The left forearm of a reception robot is covered by two half shells that meet at y = 0. This is the half toward the body, at +y. Origin: forearm axis at elbow height, z up.

At the joint the outline is 72 mm wide at the wrist (z = -212) and runs from x = -48 to 50 at the elbow, with a round top up to z = 65.

- The other half's two 8 mm pins end at y = 19, at (x, z) = (-10, -62) and (-3, -125), bored for 2.9 mm tapping screws. They pass through the forearm's link, a sheet metal frame whose outer face is also at y = 19.
- The elbow's fork, 3 mm thick between y = 21 and 24, swings 90° forward, toward -x, from upright about x = -15, z = 0. Its horn screws need a driver.
- The elbow's cover goes on after those screws and turns with the fork, round the top of the shell. Its inside is at y = 33, and 66 mm behind the elbow's axis.
- A 45 mm twist housing reaches down to z = -199. Below it, a 4 mm lead circles the axis at 15 mm radius.
- The robot's flank is 41 mm from the joint plane.

People touch it; expect 50 N knocks. 100 a year.

Bosses, a fork slot and a double-curved skin in one piece would need a mould with slides. At 100 a year I sinter it in PA12, then sand and paint it.

The wall is 2.2 mm. The shell is 30 mm deep at the elbow and 26.5 at the wrist, where it still clears the 45 mm housing by about 2 mm.

Two 12 mm bosses, each with a thin rib, reach in to y = 19 and land at the pins. The screw heads sit 3 mm above that, at the bottom of 6.5 mm bores, so they pull on solid material and stay out of sight.

For the fork I cut a slot from y = 20.2 to 25.2, 0.8 mm clear inside and 1.2 outside. A patch of skin stays over the joint. A 22 mm hole in that patch lets the driver reach the horn's screws, and the elbow's cover then hides it.

The slot thins that patch toward its edges. At the upper rear, 35 mm from the elbow's axis, only about 0.1 of the 2.2 mm would be left. That is too thin to sinter, and leaves a ragged edge where fingers reach when the elbow is bent. So I trim the patch to 30 mm round the axis, where it is still 1.4 mm thick at the rear. It is thinnest at its front edge, with about 1.2 mm.

The wrist end has a floor with a 37 mm hole, which leaves 1.5 mm outside the circling lead.

The model, in build123d:

```python
"""Forearm inner left."""

import math
from bisect import bisect
from functools import cache
from itertools import accumulate
from build123d import *

MEDIUM = (50, 34, 34, 12, [(18, 6.5), (33, 6.5)])
HORN_D = 20
HORN_H = 4
FORK_T = 3
LINK_T = 2
LINK_GAP = MEDIUM[1]
ARM_WALL = 2.2
ELBOW_X = -15
ELBOW_ROUND = 65
FORE_END = -212
FORE_PINS = [(-10, -62), (-3, -125)]
FOREARM = [(FORE_END, -36, 36, 26.5, 0, 2.4, 2.4), (-150, -40, 41, 28, -2, 2.4, 2.4), (-80, -45, 47, 30, -8, 2.3, 2.2), (0, -48, ELBOW_X + ELBOW_ROUND, 30, ELBOW_X, 2, 2)]
PIN_D = 8
CLEAR = {2.2: 2.5, 2.9: 3.2, 3: 3.4, 4: 4.5, 5: 5.5, 6: 6.6}  # holes for screws
PILOT = {2.2: 1.7, 2.9: 2.3}
SIDES = (-1, 1)


def sin(a):
    return math.sin(math.radians(a))


def cos(a):
    return math.cos(math.radians(a))


def tan(a):
    return math.tan(math.radians(a))


def rounded(corners, inset=0.0, closed=True):
    """Lines and arcs through corners (x, y, radius), moved to the right of their way by inset."""
    spots = [Vector(c[0], c[1]) for c in corners]
    count, edges, stations = len(spots), [], []
    for k, spot in enumerate(spots):
        come, go = (spot - spots[k - 1]).normalized(), (spots[(k + 1) % count] - spot).normalized()
        if not closed:
            come, go = (go if k == 0 else come), (come if k == count - 1 else go)
        turn = math.atan2(come.cross(go).Z, come.dot(go))
        right = (Vector(come.Y, -come.X) + Vector(go.Y, -go.X)).normalized()
        spot += right * (inset / math.cos(turn / 2))
        r = max(corners[k][2] + inset * math.copysign(1, turn), 0.5) if len(corners[k]) > 2 and corners[k][2] and abs(turn) > 1e-9 else 0
        reach, sag = r * math.tan(abs(turn) / 2), r / math.cos(turn / 2) - r
        stations.append((spot - come * reach, spot - right * math.copysign(sag, turn), spot + go * reach))
    for k, (start, middle, end) in enumerate(stations):
        if (end - start).length > 1e-6:
            edges.append(Edge.make_three_point_arc(start, middle, end))
        if (closed or k < count - 1) and (stations[(k + 1) % count][0] - end).length > 1e-6:
            edges.append(Edge.make_line(end, stations[(k + 1) % count][0]))
    return edges


def outline(corners, inset=0.0):
    """A face with rounded corners. Listed clockwise, inset makes it smaller."""
    face = Face(Wire(rounded(corners, inset)))
    return face if face.normal_at().Z > 0 else -face


def half_section(z, x0, x1, half, widest, n0, n1, side, lean, y):
    """Half an outline at height z, from x0 to x1, reaching half to one side at x = widest.
    n0, n1: how full its two quarters are (2: an ellipse); lean: its draft from the parting."""
    fine = []
    for k in range(401):
        c, s = cos(k * 0.45), sin(k * 0.45) if 0 < k < 400 else 0
        end, n = (x0, n0) if c > 0 else (x1, n1)
        rise = half * s ** (2 / n)
        fine.append(Vector(widest + (end - widest + math.copysign(lean * rise, c)) * abs(c) ** (2 / n), y + side * rise, z))
    run = [0, *accumulate((b - a).length for a, b in zip(fine, fine[1:]))]
    marks = [(bisect(run, s := run[-1] * k / 14) - 1, s) for k in range(1, 14)]
    spots = [fine[0], *(fine[i] + (fine[i + 1] - fine[i]) * ((s - run[i]) / (run[i + 1] - run[i])) for i, s in marks), fine[-1]]
    ways = [Vector(lean, way * side, 0).normalized() * (run[-1] / 14) for way in (1, -1)]
    return Edge.make_spline(spots, ways, parameters=list(range(15)), scale=False)


def even(rows, count):
    """Rows at even steps, on curves that pass through the given ones and never overshoot them."""
    steps = [math.hypot(b[0] - a[0], max(abs(v - u) for u, v in zip(a[1:4], b[1:4]))) for a, b in zip(rows, rows[1:])]
    rates = [[(v - u) / h for u, v in zip(a, b)] for a, b, h in zip(rows, rows[1:], steps)]
    slopes = [rates[0], *([2 * p * q / (p + q) if p * q > 0 else 0 for p, q in zip(a, b)] for a, b in zip(rates, rates[1:])), rates[-1]]
    out = []
    for i in range(count):
        s, k = i * sum(steps) / (count - 1), 0
        while k < len(steps) - 1 and s > steps[k]:
            s, k = s - steps[k], k + 1
        t, h = s / steps[k], steps[k]
        out.append(tuple((1 + 2 * t) * (1 - t) ** 2 * a + t * (1 - t) ** 2 * h * p + t * t * (3 - 2 * t) * b + t * t * (t - 1) * h * q for a, b, p, q in zip(rows[k], rows[k + 1], slopes[k], slopes[k + 1])))
    return out


def thinner(rows, wall):
    """The rows of the room that a wall leaves inside a body."""
    out = []
    for k, row in enumerate(rows):
        a, b = rows[max(k - 1, 0)], rows[min(k + 1, len(rows) - 1)]
        grow = [wall * math.hypot(1, (b[i] - a[i]) / (b[0] - a[0])) for i in (1, 2, 3)]
        out.append((row[0], row[1] + grow[0], row[2] - grow[1], row[3] - grow[2], *row[4:]))
    return out


def section(row, side=0, lean=0.0, past=0.0):
    """A closed outline from a row (z, x0, x1, half width, widest x, n0, n1); with side, one half of it, which reaches past y = 0."""
    if not side:
        return Wire([half_section(*row, s, lean, 0) for s in SIDES])
    curve = half_section(*row[:3], row[3] + past, *row[4:], side, lean, -side * past)
    return Wire([curve, Edge.make_line(curve @ 1, curve @ 0)])


def body(rows, wall=0.0, side=0, dome=0, draft=0.0, floor=None, count=12):
    """A smooth solid through rows that rise along z; with wall, the room inside it.
    dome closes the top over that height; floor is the thickness of the bottom wall, which is open if left out."""
    rows = thinner(rows, wall)
    if wall:
        rows[0] = (rows[0][0] + (floor or -1), *rows[0][1:])
        rows[-1] = (rows[-1][0] + (not dome), *rows[-1][1:])
    if dome:
        z, x0, x1, half, widest, n0, n1 = rows[-1]
        rows += [(z + (dome - wall) * sin(a), widest + (x0 - widest) * cos(a), widest + (x1 - widest) * cos(a), half * cos(a), widest, n0, n1) for a in (*range(8, 81, 8), 85)]
    return Solid.make_loft([section(row, side, tan(draft), 1 if wall else 0) for row in even(rows, count)])


def across(face, y0, y1):
    """A side view (x, z), drawn out from y0 to y1."""
    return Solid.extrude(Plane.XZ.offset(-y0) * face, (0, y1 - y0, 0))


def block(x0, x1, y0, y1, z0, z1):
    return Solid.make_box(abs(x1 - x0), abs(y1 - y0), abs(z1 - z0), Plane((min(x0, x1), min(y0, y1), min(z0, z1))))


def peg(spot, way, d, length):
    return Solid.make_cylinder(d / 2, length, Plane(origin=spot, z_dir=way))


WRIST_CABLE = 15
LEG = LINK_GAP / 2 + LINK_T


def half_shell(rows, dome, side, pins, outer, end_hole):
    """Half of a limb, on the side of y that is given. The outer half's pins pass through the link, the inner half's screws go into them."""
    add(body(rows, 0, side, dome, count=34))
    add(body(rows, ARM_WALL, side, dome, floor=ARM_WALL, count=34), mode=Mode.SUBTRACT)
    skin = body(rows, ARM_WALL / 2, side, dome, count=34)
    for x, z in pins:
        add(skin & peg((x, side * LEG, z), (0, side, 0), 12, 30).fuse(block(-60, 60, side * (LEG + 1), side * 50, z - 1, z + 1)))
        if outer:
            add(peg((x, side * LEG, z), (0, -side, 0), PIN_D, 2 * LEG))
            add(peg((x, -side * LEG, z), (0, side, 0), PILOT[2.9], 13), mode=Mode.SUBTRACT)
        else:
            add(peg((x, side * LEG, z), (0, side, 0), CLEAR[2.9], 30), mode=Mode.SUBTRACT)
            add(peg((x, side * (LEG + 3), z), (0, side, 0), 6.5, 30), mode=Mode.SUBTRACT)
    extrude(Pos(0, 0, rows[0][0] - 1) * end_hole, ARM_WALL + 2, mode=Mode.SUBTRACT)


FORK_OUT = MEDIUM[2] / 2 + HORN_H + FORK_T


def forearm(side, outer):
    with BuildPart() as part:
        half_shell(FOREARM, ELBOW_ROUND, side, FORE_PINS, outer, Face(Wire.make_circle(WRIST_CABLE + 3.5)))
        way = outline([(-60, -14), (-60, 70), (14, 70), (14, 20), (0, -14)])  # the way of the elbow's fork
        add(across(way, side * (FORK_OUT - FORK_T - 0.8), side * (FORK_OUT + 1.2)), mode=Mode.SUBTRACT)
        patch = across(outline([(-30, -20), (-30, 29, 22), (20, 29, 26), (20, -20)]), -50, 50) & peg((ELBOW_X, -60, 0), (0, 1, 0), 60, 120)  # further from the axis, the slot would leave its skin too thin
        add(across(way, side * FORK_OUT, side * 40).cut(*patch.solids()), mode=Mode.SUBTRACT)
        add(peg((ELBOW_X, side * FORK_OUT, 0), (0, side, 0), HORN_D + 2, 20), mode=Mode.SUBTRACT)
    return part.part


@cache
def make_forearm_inner_left():
    return forearm(1, False)


result = make_forearm_inner_left()
```
